The crew of a spraying drone connects the battery by hand at every change. One half of the connector must sit firmly on a leg, where it is easy to reach.

- Leg: 22 mm carbon tube with a thin wall, which must not be drilled here.
- Fixed half: 34 mm wide, 18 mm high and 20 mm long.
- Loose half: 33 x 17 x 20 mm. It plugs in end-on, square to the leg.
- Cables leave both halves at their far ends.
- It is pushed and pulled by hand dozens of times a day, in spray and sun.
- The place on the leg is set at assembly.
- 100 a year.

With no hole allowed in the leg, the holder clamps round it. A ring 14 mm high with a 22.2 mm bore is slit by 2 mm, and an M3 screw in a heat-set insert pulls it shut.

From the ring a flat arm carries a channel 34.4 mm wide. The connector's fixed half is glued in it, between walls 3 mm high on a floor 3.5 mm thick. Both ends are open for plug and cables. The floor runs on for 11 mm under the loose half, and guides it as it is pushed home.

The channel's middle lies 34 mm from the leg's axis, which keeps the connector clear of the ring. Ring, lug and arm in one piece would need a costly mould, so at 100 a year it is printed in nylon powder.

CAD program (build123d, mm):

```python
"""Plug holder."""

import math
from build123d import *

LEG_D = 22
SLIT = 2
LEAD_IN = 0.5
PRINTED_PLAY = 0.2
TEE_D = 27
PLUG_OFF = 34
PLUG_SEAT = -1
PLUG_W = 34
PLUG_L = 20
CUT = Mode.SUBTRACT
X, Y, Z = Vector(1, 0, 0), Vector(0, 1, 0), Vector(0, 0, 1)
CLEAR = {3: 3.4, 4: 4.5, 5: 5.5, 6: 6.6}


def sin(a):
    return math.sin(math.radians(a))


def cos(a):
    return math.cos(math.radians(a))


def polar(r, a):
    return r * cos(a), r * sin(a)


def rod(d, a, b, mode=Mode.ADD):
    a, b = Vector(a), Vector(b)
    add(Solid.make_cylinder(d / 2, (b - a).length, Plane(a, z_dir=b - a)), mode=mode)


def block(xs, ys, zs, mode=Mode.ADD):
    spans = [sorted(s) for s in (xs, ys, zs)]
    add(Solid.make_box(*(b - a for a, b in spans), Plane([a for a, b in spans])), mode=mode)


def revolved(profile):
    return Solid.revolve(Face(Wire.make_polygon([(r, 0, z) for r, z in profile])), 360, Axis.Z)


def spun(profile, mode=Mode.ADD, at=Plane.XY):
    """Revolves (radius, height) corners about the plane's normal."""
    add(at * revolved(profile), mode=mode)


def along(axis, sketch, start, end, mode=Mode.ADD):
    """Extrudes a flat sketch between two coordinates. It is drawn in (y, z) for "x", (x, z) for "y" and (x, y) for "z"."""
    plane, way = {"x": (Plane.YZ, X), "y": (Plane.XZ, Y), "z": (Plane.XY, Z)}[axis]
    extrude([Pos(way * start) * (plane * f) for f in sketch.faces()], amount=end - start, dir=way, mode=mode)


def outline(corners, r=0):
    """A polygon with rounded corners; a third number is that corner's own radius."""
    with BuildSketch() as s:
        add(Face(Wire.make_polygon([c[:2] for c in corners])))
        for c in corners:
            if radius := c[2] if len(c) > 2 else r:
                fillet(s.vertices().sort_by_distance((*c[:2], 0))[0], radius)
    return s.sketch


def rectangle(xs, ys, r=0):
    return outline([(xs[0], ys[0]), (xs[1], ys[0]), (xs[1], ys[1]), (xs[0], ys[1])], r)


def inner_corners(sketch):
    ring = [Vector(*polar(0.05, 7 + 20 * k)) for k in range(18)]
    return [v for f in sketch.faces() for v in f.vertices() if sum(f.is_inside(Vector(v) + p) for p in ring) > 10]


def lugged_ring(d, half, reach, r, heading=-90):
    """A clamp's outline: a ring with a lug, blended by r."""
    with BuildSketch() as s:
        Circle(d / 2)
        with Locations(Rot(0, 0, heading) * Pos(reach / 2, 0)):
            Rectangle(reach, 2 * half)
        fillet(inner_corners(s.sketch_local), r)
    return s.sketch


def pinch_hole(at, way, half=5):
    """In a printed clamp: the hole for an M3 screw, a seat for its head, and the hole for a heat-set insert."""
    at, way = Vector(at), Vector(way)
    rod(CLEAR[3], at, at + way * half, CUT)
    rod(4, at, at - way * half, CUT)
    for side in (-1, 1):
        rod(6.2, at + way * side * half, at + way * side * (half + 12), CUT)


def eye(d, a, b, both=True):
    """A clamp's bore from a to b, with a lead-in at a, or at both ends."""
    a, b = Vector(a), Vector(b)
    length, r = (b - a).length, d / 2
    far = [(r, length - LEAD_IN), (r + LEAD_IN, length)] if both else [(r, length)]
    spun([(0, 0), (r + LEAD_IN, 0), (r, LEAD_IN), *far, (0, length)], CUT, Plane(a, z_dir=b - a))


RING_SCREW = 17
RING_LUG = 20.5
PRINTED_BORE = LEG_D + PRINTED_PLAY


def printed_ring(height, lug=-X):
    along("z", lugged_ring(TEE_D + 1, 5, RING_LUG + 3, 2, math.degrees(math.atan2(lug.Y, lug.X))), -height / 2, height / 2)


def printed_bore(height, lug=-X, head=Y):
    """lug: the way that the slit runs; head: the side of the screw's head."""
    eye(PRINTED_BORE, Z * -height / 2, Z * height / 2)
    a, b = head * -SLIT / 2 - Z * height / 2, head * SLIT / 2 + Z * height / 2 + lug * 30
    block(*zip(a, b), CUT)
    pinch_hole(lug * (RING_SCREW + 2), head)


half = PLUG_W / 2 + 0.2
with BuildPart() as p:
    printed_ring(14)
    along("z", rectangle((8, PLUG_OFF + half + 2.5), (2 - PLUG_L, 13), 4), -4.5, PLUG_SEAT + 3)
    block((PLUG_OFF - half, PLUG_OFF + half), (2 - PLUG_L, 13), (PLUG_SEAT, PLUG_SEAT + 4), CUT)
    printed_bore(14)

result = p.part
```
